- The slide of a small measuring drive runs on one shaft and is kept from rolling by a second, held between two PTFE pads. This spring presses the upper pad down.
- Datum: the flat top of the slide's arm, z = 0, and the middle between its two screw threads; in mm.
- Arm: M1.6 threads at y ±1.8; the arm ends at y ±3.6 or beyond. Its front edge is 2 ahead of the threads.
- Pad: 4 × 3.8 × 0.5, bonded underneath, centred at y 7.3 in line with the threads. Its top lies at z = 0 when fitted.
- Shaft: Ø2.98, square to the line of threads, at y 7.3. The pads are drawn 3 apart.
- Force: a stalled motor tries to lift the slide off one pad with 1.5 N, and the pad must stay in touch. More force only adds friction.
- The two shafts may be a few hundredths out of parallel over 19 mm of travel.
- Room: 2 above the arm, 0.5 ahead of it, y up to 10.
- 3,000 a year; oil about.

The pad has to follow a shaft that isn't quite parallel, and still press harder than the 1.5 N that would lift it. A small leaf does both. I laser-cut it from 0.15 mm spring steel, 4 × 12.8 mm, the same width as the pad.

It lies flat when fitted and is bent down by 3° when free. From the edge of the screw heads to the shaft it is 3.9 mm long, so the bend is worth 0.2 mm there. The shaft is 0.02 mm thinner than the gap between the pads, which leaves 0.18 mm. That gives 3 × 193,000 × 0.00113 × 0.18 / 3.9³ = 2.0 N. The stress is 2.0 × 3.9 / 0.015 = 520 MPa, which spring-hard strip stands.

The leaf's rate is 11 N/mm. If the shaft wanders by 0.05 mm along the stroke, the force hardly changes: the slide rolls a little on its main shaft and takes both pads along. Wear counts, though. When the pads have lost 0.05 mm between them, the force is down by 0.55 N to 1.45 N, and a stalled motor can lift the slide off. New pads are due at 0.04 mm, where 1.56 N is left.

Two screws in 1.8 mm holes, side by side along the leaf, keep it from turning. The corners have a 0.5 mm radius.

The part in OpenSCAD (millimetres):

```openscad
// Pad spring, drawn flat as fitted, without the 3 degree bend it has when free.
// Its underside lies on the arm at z = 0; the middle between the screws is at x = 73.5, y = 0.

$fn = 96;

eps = 0.01;

SHAFT_Y = 7.3;
PAD_LEAF_T = 0.15;
SIDE_ARM_Y = 3.6;
PAIR_Y = 1.8;  // screws that stand side by side
PAD_SCREW_X = 73.5;
PAD_X = about(PAD_SCREW_X, 4);
PAD_Y = about(SHAFT_Y, 3.8);
SMALL_CLEAR = 1.8;

x = PAD_X;
y = [-SIDE_ARM_Y, PAD_Y[1]];
t = PAD_LEAF_T;
r = 0.5;
d = SMALL_CLEAR;

function about(middle, size) = [middle - size / 2, middle + size / 2];

module pair(x) {
    for (side = [-1, 1])
        translate([x, side * PAIR_Y])
            children();
}

module plate() {
    difference() {
        linear_extrude(t)
            translate([x[0] + r, y[0] + r])
                offset(r)
                    square([x[1] - x[0] - 2 * r, y[1] - y[0] - 2 * r]);
        pair(PAD_SCREW_X)
            translate([0, 0, -eps])
                cylinder(d = d, h = t + 2 * eps);
    }
}

plate();
```
